Design a removable tray that catches spills under the polymer pump of a laboratory analyser: at worst a 67 mL buffer jar and a 28 mL bottle together. It sits in an opening of 188 × 185 mm (width × depth, 16 mm corners) in a 2 mm steel deck. Datum is the opening's centre on the deck's top. The jar, 46 mm across, hangs 51 mm to the right and 64.5 to the rear, with its bottom 15 mm above the deck, and must drop 20 mm to come off its electrode. Walls stand 108 mm to the left and 101.5 to the rear. Moving plates pass 12 mm below the deck's top. Volume is 300 a year.

The jar decides the depth. It needs 20 mm of drop and has 15 above the deck, so the tray's floor must lie at least 5 mm below the deck's top. I put it at 6 mm. With a 2 mm wall the underside then hangs 8 mm down, 4 mm clear of the plates.

High-impact polystyrene sheet, vacuum formed and trimmed, gives a seamless tray from a cheap tool. It stands up to watery buffer and polymer.

The well is 184 × 181 mm outside at the top, which leaves 2 mm all round in the opening for the bend under the rim. A flat rim of 10 mm rests on the deck, so the tray lifts out without fasteners. The sides slope by 5° to leave the mould, and all bends are rounded for wiping. About 8 mm of depth over 179 × 176 mm holds some 250 mL, against the 95 mL that can spill.

The part in CadQuery (millimetres):

```python
"""Drip tray. The origin is the analyser's front left corner, on the floor; x runs to the right, y to the rear and z up.
The brief's datum, the opening's centre on the deck's top, lies at (234, 152.5, 338)."""

import cadquery as cq

DECK_Z = 338
DRIP_XS, DRIP_YS, DRIP_DEPTH, DRIP_RIM, DRIP_T = (132, 336), (52, 253), 10, 10, 2


def block(xs, ys, zs):
    return (
        cq.Workplane("XY")
        .box(xs[1] - xs[0], ys[1] - ys[0], zs[1] - zs[0], centered=False)
        .translate((xs[0], ys[0], zs[0]))
    )


def drip_body(wall):
    """All that lies over the tray's underside, or over its inside."""
    xs, ys = ((a + DRIP_RIM + wall, b - DRIP_RIM - wall) for a, b in (DRIP_XS, DRIP_YS))
    rim = DECK_Z + wall
    outline = cq.Sketch().rect(xs[1] - xs[0], ys[1] - ys[0]).vertices().fillet(16 - wall)
    mouth = cq.selectors.BoxSelector((xs[0] - 1, ys[0] - 1, rim - 1), (xs[1] + 1, ys[1] + 1, rim + 1))
    return (
        cq.Workplane("XY", origin=(sum(xs) / 2, sum(ys) / 2, rim))
        .placeSketch(outline)
        .extrude(DRIP_T - DRIP_DEPTH, taper=5)
        .faces("<Z")
        .edges()
        .fillet(4 - wall)
        .union(block(DRIP_XS, DRIP_YS, (rim, DECK_Z + 2 * DRIP_T)))
        .edges(mouth)
        .fillet(2 + wall)
    )


result = drip_body(0).cut(drip_body(DRIP_T))
```
